As a robot's platform rises 60 mm, this cover rises with it and keeps fingers and dirt out of the mechanism; 1,000 a year. With the lift down, from the floor at the robot's middle (x right, y forward, z up, mm), it goes through a 420 × 496 opening in fixed covers whose top is at z 206, and must still close that opening when raised. Inside it stands a lift frame 401 wide up to z 255; a slewing ring comes up through its top, 305 across up to z 275 and 290 above that, and the platform turns at z 285. M5 nuts on the frame's brackets wait at z 240, at x ±72 on the tail side and at y 169 on both flanks. It bears no load but a knock.

A deep, thin box in this number is injection-moulded. ABS takes knocks, and a 3 mm wall is stiff enough at this size.

The top lies at z 281, 4 mm under the turning platform and, inside, 3 mm above the ring's teeth. Its 298 mm hole clears the ring's neck by 4 mm all round and covers the outer 3.5 mm of the teeth; about 2 mm at their roots stays open to dirt through that gap. To keep it out, the hole must shrink to 293 mm, which covers the teeth to their roots and still clears the neck by 1.5 mm.

The lower edge is at z 144. Raised, it stands at 204, still 2 mm below the top of the covers.

The sides need draft to leave the mould. At 1° the box grows from 410 × 486 mm at the top to about 415 × 491 mm at the bottom, which leaves over 2 mm to the opening when the lift is up. More draft would use up that gap. Inside, the frame is cleared by nearly 2 mm a side.

Four 6 mm holes take the screws, and the top edge is rounded to 8 mm.

The model, in build123d:

```python
"""Skirt."""

import math
from build123d import *

height = 300
wall = 3
skirt_w = 410
skirt_l = 486
skirt_r = 38
skirt_z = 144
skirt_top = 281
skirt_draft = 1
skirt_hole = 298
skirt_screw_x, skirt_screw_z = 72, 240
frame_z = 255
stay_at = (160, 169)
ADD = Mode.ADD
CUT = Mode.SUBTRACT
sides = (-1, 1)


def tan(degrees):
    return math.tan(math.radians(degrees))


skirt_side, skirt_inside = (size / 2 + (skirt_top - skirt_screw_z) * tan(skirt_draft) - wall for size in (skirt_w, skirt_l))


def rod(d, z0, z1, at=((0, 0),), plane=Plane.XY, mode=ADD):
    with BuildSketch(plane.offset(z0)) as section:
        with Locations(*at):
            Circle(d / 2)
    extrude(section.sketch, z1 - z0, dir=plane.z_dir, mode=mode)


def bore(d, z0, z1, at=((0, 0),), plane=Plane.XY):
    rod(d, z0, z1, at, plane, CUT)


def slab(w, h, z0, z1, at=((0, 0),), r=0, plane=Plane.XY, mode=ADD, taper=0):
    with BuildSketch(plane.offset(z0)) as section:
        with Locations(*at):
            RectangleRounded(w, h, r) if r else Rectangle(w, h)
    extrude(section.sketch, z1 - z0, taper=taper, mode=mode)


def skirt_body(depth):
    grow = 2 * ((skirt_top - skirt_z + depth) * tan(skirt_draft) - depth)
    with BuildPart() as part:
        slab(skirt_w + grow, skirt_l + grow, skirt_z - depth, skirt_top - depth, r=skirt_r + grow / 2, taper=skirt_draft)
        fillet(part.edges().group_by(Axis.Z)[-1], 8 - depth)
    return part.part


skirt_seat_z = skirt_screw_z + wall * tan(skirt_draft)
skirt_seats = [Plane((s * skirt_screw_x, -skirt_inside - wall, skirt_seat_z), (1, 0, 0), (0, -1, tan(skirt_draft))) for s in sides]
skirt_seats += [Plane((s * (skirt_side + wall), stay_at[1], skirt_seat_z), (0, 1, 0), (s, 0, tan(skirt_draft))) for s in sides]


def skirt_shell():
    outer, inner = skirt_body(0), skirt_body(wall)
    with BuildPart() as part:
        add(outer)
        add(inner, mode=CUT)
        bore(skirt_hole, frame_z, height)
    return part.part


shell = skirt_shell()
with BuildPart() as part:
    add(shell)
    for plane in skirt_seats:
        bore(6, -5, 1, plane=plane)

result = part.part
```
